This is the top member of a glazed door leaf, 716 wide and 30 thick, whose side members are 65 wide; one per booth, 500 a year. Dimensions run from the middle of the leaf's top edge. On the outer face a door closer is held by four M5 screws, 84 and 256 toward the hinges, 15 and 35 down. On the inner face a lock's armature hangs on an M6 screw 225 toward the lock side, 32 down, with 4 mm guide pins 50 to either side; the lock holds with 600 N. Tapped plates behind both faces, plug-welded through the tube's wall, take these screws. A 10 mm switch magnet sits in the top edge, 310 toward the lock side, mid-thickness. The window's beads are fixed from below by 2.9 mm tapping screws at ±180, 24 behind the outer face. The leaf is wiped with isopropanol.

The rail should match the side members, so that the corners mitre and grind flush: box tube of 65 x 30 with a 1.2 wall, stainless 304, sawn to 716 with 45 degree ends.

The lock is the worst load. Taken as a beam on its ends, 600 N at 133 from one end gives 65 N m. The tube, less the armature's screw hole, has a section modulus of about 2300 mm³: some 28 MPa. The wall is too thin for threads, which is why the main screws go into plates inside.

All holes go through one wall only and are drilled in a jig: four of 5.5 for the closer, one of 6.6 for the armature, two of 4.5 in which its guide pins slide, and one of 10 for the magnet. Two pilots of 2.3 let the bead screws cut their own thread. The holes for the plates' plug welds are filled and ground flush, and aren't drawn.

The part in OpenSCAD (millimetres):

```openscad
// Exit top rail. The origin is the middle of the leaf's top edge, on the outer face; y runs down the leaf, x toward the lock side.

$fn = 96;

PASSAGE = 800;
PLATE_T = 2;
CLEAR = [[3, 3.4], [4, 4.5], [5, 5.5], [6, 6.6]];  // clearance holes by thread
BASE_TUBE = 40;
BASE_H = BASE_TUBE + PLATE_T;
FRAME_H = 2000;
FRAME_W = 35;
TUBE_WALL = 1.2;
TUBE_R = 2;
DOOR_MID = BASE_H + FRAME_H / 2;
FRAME_GAP = 2;
FRAME_SPAN = PASSAGE - 2 * FRAME_GAP;
REVEAL_W = FRAME_SPAN - 2 * FRAME_W;
REVEAL_H = FRAME_H - 2 * FRAME_W;
DOOR_GAP = 5;
STILE_W = 65;
LEAF_D = 30;
LEAF_W = REVEAL_W - 2 * DOOR_GAP;
LEAF_H = REVEAL_H - 2 * DOOR_GAP;
LEAF_TOP = DOOR_MID + LEAF_H / 2;
FIELD_SUNK = 10;
BEAD_D = 8;
BEAD_SCREWS_ACROSS = [-180, 180];
BEAD_PILOT = 2.3;
CLOSER_X = -170;
CLOSER_H = 1977;
CLOSER_SCREWS = [for (x = [-86, 86], y = [-10, 10]) [x, y]];
LOCK_X = 225;
LOCK_H = 1970;
GUIDE_PINS = [[-50, 0], [50, 0]];
GUIDE_HOLE = 4.5;
REED_X = 310;
REED_D = 10;
eps = 0.01;

module rounded_rectangle(width, depth, r) {
    offset(r = r) square([width - 2 * r, depth - 2 * r], center = true);
}

// Box section with one corner on the origin.
module tube(width, depth, wall = TUBE_WALL, r = TUBE_R) {
    translate([width / 2, -depth / 2])
        difference() {
            rounded_rectangle(width, depth, r);
            rounded_rectangle(width - 2 * wall, depth - 2 * wall, r - wall);
        }
}

// Tube along x with its long edge on y = 0 and both ends cut at 45 degrees.
module mitred_tube(width, depth, length) {
    intersection() {
        rotate([90, 0, 90])
            linear_extrude(length + 2, center = true)
                tube(width, depth);
        translate([0, 0, -depth - 1])
            linear_extrude(depth + 2)
                polygon([
                    [-length / 2 - 1, -1],
                    [length / 2 + 1, -1],
                    [length / 2 - width - 1, width + 1],
                    [-length / 2 + width + 1, width + 1]
                ]);
    }
}

// Holes through one tube wall that stands on z = 0.
module wall_holes(points, d) {
    translate([0, 0, -eps])
        linear_extrude(TUBE_WALL + 2 * eps)
            for (p = points) translate(p) circle(d = d);
}

module leaf_rail() {
    mitred_tube(STILE_W, LEAF_D, LEAF_W);
}

difference() {
    leaf_rail();

    // closer screws
    translate([CLOSER_X, LEAF_TOP - CLOSER_H, -TUBE_WALL])
        wall_holes(CLOSER_SCREWS, lookup(5, CLEAR));

    // lock screw and guide pins
    translate([LOCK_X, LEAF_TOP - LOCK_H, -LEAF_D]) {
        wall_holes([[0, 0]], lookup(6, CLEAR));
        wall_holes(GUIDE_PINS, GUIDE_HOLE);
    }

    // switch magnet
    rotate([90, 0, 0])
        translate([0, 0, -TUBE_WALL])
            wall_holes([[REED_X, -LEAF_D / 2]], REED_D);

    // bead pilots
    rotate([90, 0, 0])
        translate([0, 0, -STILE_W])
            wall_holes([for (x = BEAD_SCREWS_ACROSS) [x, FIELD_SUNK - LEAF_D - BEAD_D / 2]], BEAD_PILOT);
}
```
